- Separates the live main bars in the top of a switchgear column from the cable space below, where people work. No 12 mm finger may pass.
- Datum: column's middle, frame's front, floor.
- Back wall: rear face 431.5 back, top at 1900.
- Two bar ducts reach 524 back, 132 wide inside, middles at -192.5 and 102.5, tops at 1899.5. Their bars already stand when the part comes in from behind.
- Side rails: inner faces at ±278, pilots for 4.8 screws at 550 and 650 back, 1925 high. Bar supports' feet, 26 across, sit there at 700.
- Neutral bar, 40 x 6, passes at -175, 653 back, and needs 14 of air to steel. Its bush is screwed on 31 before and behind.
- Rear screen: 735 to 760 back, from 1902 up. The bars' risers start at 1920.
- Carries only itself. Indoors; 500 a year.

The bars are in place before this part, so it must slide in round them. Its two duct openings are therefore notches, 132 wide and open at the front edge. Their sides lie over the duct covers' walls.

It is one piece of 1.5 mm galvanised sheet, cut and folded. Steel shields the cable space and is earthed through its screws. The sheet lies at 1900, between the ducts' tops and the rear screen, and leaves 18.5 of air to the risers above.

The flat part is 550 wide and runs from 433 to 760 back. The gaps are 3 at the rails and 1.5 at the back wall, far too narrow for a finger, and the rear edge reaches under the whole screen.

Two flanges, 36 high, stand up against the rails. They are only 140 long and end 17 before the bar supports' feet.

The neutral opening is 76 x 42, which leaves 18 of air round the bar. The bush closes it.

The model, in build123d:

```python
"""Partition."""

import math
from build123d import *

WIDTH = 600
FRAME_T, SHEET = 2, 1.5
POST_W = 20
POST_X = WIDTH / 2 - POST_W  # inner face of the posts
RAIL_X = POST_X - FRAME_T  # inner face of the depth rails
RAIL_FLANGE = 25
DEPTH_RAIL_Z = (25, 1925, 2175)
PILOT = 3.3
FRAME_CLEAR = 5.5
STACK_Z = (100, 1900)  # lowest and highest shelf
BACK_Y = 430
BUS_X = (-192.5, 102.5)  # middle phase of the long and the short set of vertical bars
BAR_T = 6
DUCT_W = 132
DUCT_Y = 524
MAIN_T = 10
MAIN_Y = (315, 425, 535, 645)
SCREEN_Y = (240, 735)
PARTITION_SCREWS = (550, 650)
NEUTRAL_X = -175
SMALL_BAR_W = 40
NEUTRAL_Y = MAIN_Y[3] + MAIN_T / 2
BUSH_SCREWS = ((0, -31), (0, 31))
CUT = Mode.SUBTRACT


def at_x(x):
    """Sketch plane with the coordinates y, z; it faces +x."""
    return Plane.YZ.offset(x)


def at_y(y):
    """Sketch plane with the coordinates x, z; it faces -y."""
    return Plane.XZ.offset(-y)


def at_z(z):
    return Plane.XY.offset(z)


def grid(us, vs):
    return [(u, v) for u in us for v in vs]


def around(at, points, angle=0):
    c, s = math.cos(math.radians(angle)), math.sin(math.radians(angle))
    return [(at[0] + c * u - s * v, at[1] + s * u + c * v) for u, v in points]


def outline(points, radii=()):
    """A polygon; radii lists (corner, radius)."""
    with BuildSketch() as sketch:
        Polygon(*points, align=None)
        for corner, radius in radii:
            fillet(sketch.vertices().sort_by_distance((*corner, 0))[0], radius)
    return sketch.sketch


def strip(line, t, r=None):
    """Section of sheet t thick along a centre line, bent to the inner radius r (one thickness if left out)."""
    r, line = r or t, [Vector(p) for p in line]
    ways = [(b - a).normalized() for a, b in zip(line, line[1:])]
    left, right, radii = [], [], []
    for point, a, b in zip(line, ways[:1] + ways, ways + ways[-1:]):
        mitre = Vector(-a.Y - b.Y, a.X + b.X) * (t / 2 / (1 + a.dot(b)))
        left.append(tuple(point + mitre)[:2])
        right.append(tuple(point - mitre)[:2])
        if abs(turn := a.cross(b).Z) > 1e-6:
            radii += [(left[-1], r + t * (turn < 0)), (right[-1], r + t * (turn > 0))]
    return outline(right + left[::-1], radii)


def rounds(points, d):
    with BuildSketch() as sketch:
        with Locations(*points):
            Circle(d / 2)
    return sketch.sketch


def oblongs(points, w, h, r=0, angle=0):
    with BuildSketch() as sketch:
        with Locations(*points):
            if r:
                RectangleRounded(w, h, r, rotation=angle)
            else:
                Rectangle(w, h, rotation=angle)
    return sketch.sketch


def oblong(w, h, r=0, at=(0, 0), angle=0):
    return oblongs([at], w, h, r, angle)


def prism(sketch, plane, start, end, mode=Mode.ADD, draft=0):
    """Extrudes a sketch from one coordinate to another along x, y or z; with draft it narrows on the way."""
    way = plane(end).origin - plane(start).origin
    faces = [plane(start) * face for face in sketch.faces()]
    faces = [face if face.normal_at().dot(way) > 0 else -face for face in faces]
    extrude(faces, amount=way.length, taper=draft, mode=mode)


def block(x0, x1, y0, y1, z0, z1, mode=Mode.ADD):
    with Locations(((x0 + x1) / 2, (y0 + y1) / 2, (z0 + z1) / 2)):
        Box(abs(x1 - x0), abs(y1 - y0), abs(z1 - z0), mode=mode)


def channel(a, b, face, edge, t):
    """Centre line of a channel from a to b outside; its web's outer face and its flanges' edge lie on the second axis."""
    web = face + math.copysign(t / 2, edge - face)
    return [(a + t / 2, edge), (a + t / 2, web), (b - t / 2, web), (b - t / 2, edge)]


z0, z1, front = STACK_Z[1], STACK_Z[1] + SHEET, BACK_Y + 3
with BuildPart() as lid:
    block(3 - RAIL_X, RAIL_X - 3, front, SCREEN_Y[1] + RAIL_FLANGE, z0, z1)
    prism(strip(channel(-RAIL_X, RAIL_X, z0, z0 + 36, SHEET), SHEET), at_y, PARTITION_SCREWS[0] - 20, PARTITION_SCREWS[1] + 20)
    prism(rounds(grid(PARTITION_SCREWS, [DEPTH_RAIL_Z[1]]), FRAME_CLEAR), at_x, -RAIL_X, RAIL_X, CUT)
    prism(oblongs(grid(BUS_X, [(front + DUCT_Y) / 2]), DUCT_W, DUCT_Y - front), at_z, z0, z1, CUT)
    prism(oblong(SMALL_BAR_W + 36, BAR_T + 36, 4, (NEUTRAL_X, NEUTRAL_Y + BAR_T / 2)), at_z, z0, z1, CUT)
    prism(rounds(around((NEUTRAL_X, NEUTRAL_Y + BAR_T / 2), BUSH_SCREWS), PILOT), at_z, z0, z1, CUT)

result = lid.part
```
